Job: a 16 A C19 outlet body for a steel panel, insulating three contacts at 230 V. Bare live metal must stay 3 mm from earth. Plugs push with 100 N and pull with 60 N. Air behind the panel reaches 65 °C; 16,000 a year.

From the outlet's centre on the panel's front face (x right, y up, z outward, mm):
- Plug: boss 20 × 28, recess 27.6 × 34.4 and 19 deep; upright blades 2 × 6 at (-4,-6.5), (4,0), (-4,6.5); earth is the middle one.
- Panel up to 1.45 thick with powder, opening 30.2 × 37. Neighbours: 35.5 sideways, 42 above or below.
- Contacts come from behind at the blades' x, 5.6 wide. From y=-7, 0, 7 they reach 5.35 one way and 3.55 the other, either way up. The 6.4 next to the short end runs on as two tails, 2 to 2.8 either side of centre, to z=-29.
- Level bars 0.8 thick cross the middle of the tails' 6.4, from z=-22.1 to -31.1, and bear on the body when a plug is pulled.
- A rear cap's hooks, 2.7 wide at the root and 2.5 at their 0.7 barbs, sit at x=±13.2, y=±3.5, catch at z=-19 and reach z=-16.2.

The awkward place is behind the body. The earth contact's inner tail and the live ones stand 2.4 mm apart sideways and only 0.6 mm in height, about 2.5 mm corner to corner, which is under the 3 mm asked. Two fins, 1.4 × 4.8 mm, therefore rise 8 mm from the rear face between them, 1 mm past the tails' ends. The way round is then more than 3 mm.

The fins are moulded with the body, in PBT-GF30 V0 for its stiffness and flame rating. They stand in the direction of pull, so they need no slide. Two slides form the side arms and the hook windows.

A 35.2 × 41.8 mm flange takes the push and just clears its neighbours. It stands 6 mm proud, which with a floor at z = -13 gives the 19 mm recess. Two arms, 20 mm wide with 0.9 mm barbs, take the 60 N pull. Pockets of 5.7 × 10.8 mm take the contacts either way up.

CAD program (CadQuery, mm):

```python
"""C19 outlet."""

from math import radians, tan
import cadquery as cq

T = 1.2
C19 = dict(flange=(35.2, 41.8, 3), proud=6, recess=(27.6, 34.4, 5), boss=(20, 28, 3),
           pins=[(-4, -6.5), (4, 0), (-4, 6.5)], blade=(2, 6),
           arm=20, hook_y=3.5, pocket=(5.7, 10.8), cores=[(4.2, -9.5, 7.5, 5), (4.2, 9.5, 7.5, 5)],
           flange_cores=(2.8, [(x, y) for x in (-14.6, 14.6) for y in (-18, 18)]))
DRAFT = 0.5
SHELL = 1.1
FLANGE_CORE = 3
RECESS_FLOOR, GROOVE_TOP, REAR, RIM = -13, -15, -22, 0.5  # behind the recess, a groove for the back's hooks
NOSE, CORE_TOP, PIN_PLAY = 4, 2, 0.5  # plastic in front of the contacts' pockets, the level where the coring ends, and room round a blade
ARM_ROOT, ARM_SLOT, BARB, BARB_L, BARB_RAMP = -12.5, 1, 0.9, 5, 0.3  # snap arms, which catch behind the panel's edge
PANEL = T + 0.25  # the front with its thickest powder on both faces
POLES = (-7, 0, 7)  # the levels of an outlet's contacts; the bars lie 0.35 above or below them
TAIL_END = -29
BARRIER, BARRIER_H = (1.4, 4.8), REAR - TAIL_END + 1  # fins between the bars, which part a C19's earth tail from its live ones
HOOK_W = 2.7
CATCH_Z, CATCH_H = -19, 3.5  # the hooks' windows in the outlet


def outline(size, grow=0):
    """An outlet's outline, grown all round."""
    w, h, radius = size
    return cq.Sketch().rect(w + 2 * grow, h + 2 * grow).vertices().fillet(radius + grow)


def drafted(size, z, height, draft, grow=0):
    """An outline drawn out from level z, up or down, narrowing by the draft."""
    end = grow - abs(height) * tan(radians(draft))
    return (
        cq.Workplane("XY")
        .placeSketch(outline(size, grow), outline(size, end).moved(cq.Location(cq.Vector(0, 0, height))))
        .loft()
        .translate((0, 0, z))
    )


def recess(kind):
    """The ring that a plug's shroud enters."""
    depth = kind["proud"] - RECESS_FLOOR
    return (
        drafted(kind["recess"], RECESS_FLOOR, depth, -DRAFT)
        .cut(drafted(kind["boss"], RECESS_FLOOR, depth, DRAFT))
        .faces("<Z").edges().fillet(0.5)
    )


def pockets(kind):
    """The contacts' pockets and the coring between them, open to the rear."""
    top = kind["proud"] - NOSE
    hollows = cq.Workplane("XY")
    pocket = drafted((*kind["pocket"], 0.3), top, REAR - top, -DRAFT)
    for (x, _), y in zip(kind["pins"], POLES):
        hollows = hollows.add(pocket.translate((x, y, 0)))
    for x, y, w, h in kind["cores"]:
        hollows = hollows.add(drafted((w, h, 0.5), CORE_TOP, REAR - CORE_TOP, -DRAFT).translate((x, y, 0)))
    return hollows.combine()


def catches(kind):
    """The windows that the back's hooks snap into."""
    return (
        cq.Workplane("XY", origin=(0, 0, CATCH_Z))
        .rarray(kind["recess"][0] + SHELL, 2 * kind["hook_y"], 2, 2)
        .rect(3 * SHELL, HOOK_W)
        .extrude(CATCH_H)
    )


def outlet(kind):
    shell_x, tip = kind["recess"][0] / 2 + SHELL, -PANEL - BARB_RAMP
    body = drafted(kind["flange"], 0, kind["proud"], 2 * DRAFT)
    flange_cores = (
        cq.Workplane("XY")
        .pushPoints(kind["flange_cores"][1])
        .circle(kind["flange_cores"][0] / 2)
        .extrude(FLANGE_CORE)
    )
    body = body.cut(flange_cores).union(drafted(kind["recess"], 0, REAR, DRAFT, grow=SHELL))

    barb = (  # barbs
        cq.Workplane("XZ")
        .polyline([
            (shell_x, -PANEL),
            (shell_x - SHELL / 2, -PANEL),
            (shell_x - SHELL / 2, tip - 2 * BARB_L),
            (shell_x + BARB, tip - 0.5),
            (shell_x + BARB, tip),
        ])
        .close()
        .extrude(kind["arm"] / 2, both=True)
    )
    body = body.union(barb).union(barb.mirror("YZ"))

    arm_y = kind["arm"] / 2
    slot_y = arm_y + ARM_SLOT
    slots = (  # slots that free the arms
        cq.Workplane("YZ", origin=(shell_x - 2 * SHELL, 0, 0))
        .polyline([
            (-slot_y, 0), (slot_y, 0), (slot_y, ARM_ROOT), (arm_y, ARM_ROOT),
            (arm_y, -PANEL), (-arm_y, -PANEL), (-arm_y, ARM_ROOT), (-slot_y, ARM_ROOT),
        ])
        .close()
        .extrude(3 * SHELL)
    )
    body = body.cut(slots).cut(slots.mirror("YZ"))

    body = body.cut(recess(kind))
    body = body.cut(drafted(kind["recess"], GROOVE_TOP, REAR - GROOVE_TOP, -DRAFT, grow=-RIM))
    # the boss runs on round the contacts
    body = body.union(drafted(kind["boss"], GROOVE_TOP, REAR - GROOVE_TOP, DRAFT, grow=RIM / 2))
    body = body.cut(pockets(kind)).cut(catches(kind))

    w, h = [s + PIN_PLAY for s in kind["blade"]]
    flare = 2 * NOSE * tan(radians(3 * DRAFT))
    pin_slot = (  # pin slots
        cq.Workplane("XY", origin=(0, 0, kind["proud"] - NOSE))
        .rect(w, h)
        .workplane(offset=NOSE)
        .rect(w + flare, h + flare)
        .loft()
    )
    for x, y in kind["pins"]:
        body = body.cut(pin_slot.translate((x, y, 0)))
    return body


body = outlet(C19)
barrier = drafted((*BARRIER, 0.3), REAR, -BARRIER_H, DRAFT)  # barriers
for y in (-POLES[-1] / 2, POLES[-1] / 2):
    body = body.union(barrier.translate((0, y, 0)))

result = body
```
